Between two taper roller bearings on a 40 mm hinge pin, something must hold the inner rings apart while an M40 x 1.5 lock nut clamps them. The rings' facing ends are nominally 87 mm apart, and each offers a flat from 40 to 49 mm diameter; beyond that the rollers turn. A housing with a 70 mm bore surrounds the space. The hinge is built with the bearings in place before the pin is pushed through, so the part must not drop out of line meanwhile. The final length decides the bearings' preload. It runs in grease behind seals, and 160 are needed a year.

This is a distance piece in pure compression, so it is turned from S235. The bore is 40.5 mm, an easy slide on the pin. The ends are 48 mm across, inside the ring's flat and clear of the rollers. With the bore's 1 mm chamfer, each end bears on 391 mm², so every 10 kN of clamping gives 26 MPa.

Length is the size that matters. It is 87 mm nominal, and each tube is faced to suit its pair of bearings until the nut leaves a light preload.

In the middle is a collar, 68 mm across and 10 mm wide. It lies within 1 mm of the housing's bore all round, so the loose tube stays near the axis and the pin finds its way through. Once the pin is in, the collar touches nothing.

CAD program (FreeCAD, mm):

```python
"""Hinge tube."""

import FreeCAD as App
import Part
from FreeCAD import Vector

BARREL_HALF = 71.5
HINGE_BEARING = dict(d=40, D=80, T=19.75, B=18, C=16, rollers=17, angle=14)  # ISO 355 30208
HINGE_SEAL = (60, 80, 8)
SEAL_GAP = 2  # between a seal and its bearing
HINGE_CONE = BARREL_HALF - HINGE_SEAL[2] - SEAL_GAP
HINGE_CUP = HINGE_CONE - HINGE_BEARING["T"]


def section(*corners):
    """Half of a turned piece, as (diameter, z); a third number chamfers that corner."""
    points = [Vector(c[0] / 2, 0, c[1]) for c in corners]
    outline = []
    for i, (c, p) in enumerate(zip(corners, points)):
        if len(c) == 3:
            before = points[i - 1]
            after = points[(i + 1) % len(points)]
            outline.append(p + (before - p).normalize() * c[2])
            outline.append(p + (after - p).normalize() * c[2])
        else:
            outline.append(p)
    return Part.Face(Part.makePolygon(outline + [outline[0]]))


cup = HINGE_CUP
bearing = HINGE_BEARING

half, bore, outer, collar = cup + bearing["T"] - bearing["B"], bearing["d"] + 0.5, bearing["d"] + 8, bearing["D"] - 12
profile = section((bore, -half, 1), (outer, -half), (outer, -5), (collar, -5, 1), (collar, 5, 1), (outer, 5), (outer, half), (bore, half, 1))
tube = profile.revolve(Vector(0, 0, 0), Vector(0, 0, 1), 360)

result = tube
Part.show(result)
```
